One bolt holds each pivot of a floor cleaning robot's push handle together: it clamps the fixed half to the frame and lets the other half turn. Distances run outward from the outer face of the frame's bracket.

- Bracket: 3 mm thick, 8.5 mm hole. An M8 lock nut, 9.2 mm high, goes on behind it; a tank or bin stands at -15 mm.
- Fixed half: 8.5 mm hole, clamping face at 19 mm, outer end at 43 mm.
- Turning half: inner end at 43.3 mm, outer end at 71 mm. Its bore is 12.1 mm wide at 47 mm, where it starts, and widens to 12.6 mm at the outer end. It must turn freely but not come off.
- A lock disc with a 12.3 mm bore slides between 34 and 47 mm.
- A push button's two legs leave a space of 18.5 mm diameter round the axis. The button must end its stroke on this bolt at 74.3 mm.
- Load: 125 N across the axis at 60 mm.
- Damp rooms. 3,000 a year.

A plain bolt would clamp the turning half as well, so this is a shoulder bolt. Its 12 mm shoulder runs from 19 to 71.3 mm. It presses on the fixed half and leaves the turning half 0.3 mm under the head. With the 0.3 mm between the two halves, that makes 0.6 mm of end play.

The load bends it with 125 × 41 = 5,100 N mm where the shoulder starts. That is 30 MPa in the 12 mm section. Further in, the clamped fixed half carries the bending into the bracket, and the 8 mm shank only holds it there. Stainless steel 303 takes this, cuts well and needs no plating on the running surface.

The shank ends at -13.5 mm, past the lock nut and 1.5 mm clear of the tank. The head is 17 mm across, to pass between the button's legs, and 3 mm thick, so its face at 74.3 mm stops the button. A hexagon socket would cut deep into so thin a head. Two holes, 2.5 mm wide and 1.5 mm deep, take a pin spanner instead.

The model, in FreeCAD:

```python
"""Pivot axle. A shoulder bolt: the shoulder clamps the fixed half to the bracket, and the head keeps the turning half on.

z runs outward from the robot's middle; the bracket's outer face is at z = 165.
"""

import FreeCAD as App
import Part
from FreeCAD import Vector

SIDES = (1, -1)
UP = Vector(0, 0, 1)
DOWN = Vector(0, 0, -1)
BASE_FLOOR_X = 184
HUB_END = 236
AXLE_D = 12
UPRIGHT_X = 162


def holes(d, points, depth, along=DOWN):
    return [Part.makeCylinder(d / 2, depth, Vector(*p), along) for p in points]


def turned(*profile):
    """Revolves (radius, height) points about z."""
    points = [Vector(r, 0, z) for r, z in profile]
    section = Part.Face(Part.makePolygon(points + points[:1]))
    return section.revolve(Vector(0, 0, 0), UP, 360)


AXLE_TIP = UPRIGHT_X - 10.5
AXLE_TOP = HUB_END + 3.3
AXLE_SHANK = [(3.2, AXLE_TIP), (4, AXLE_TIP + 0.8), (4, BASE_FLOOR_X), (AXLE_D / 2 - 0.5, BASE_FLOOR_X), (AXLE_D / 2, BASE_FLOOR_X + 0.5), (AXLE_D / 2, AXLE_TOP - 3), (8.5, AXLE_TOP - 3)]
AXLE_HEAD = [(8.5, AXLE_TOP - 0.5), (8, AXLE_TOP)]
SPANNER_HOLES = [(0, side * 5.5, AXLE_TOP) for side in SIDES]

axle = turned((0, AXLE_TIP), *AXLE_SHANK, *AXLE_HEAD, (0, AXLE_TOP))
axle = axle.cut(holes(2.5, SPANNER_HOLES, 1.5))

result = axle
Part.show(result)
```
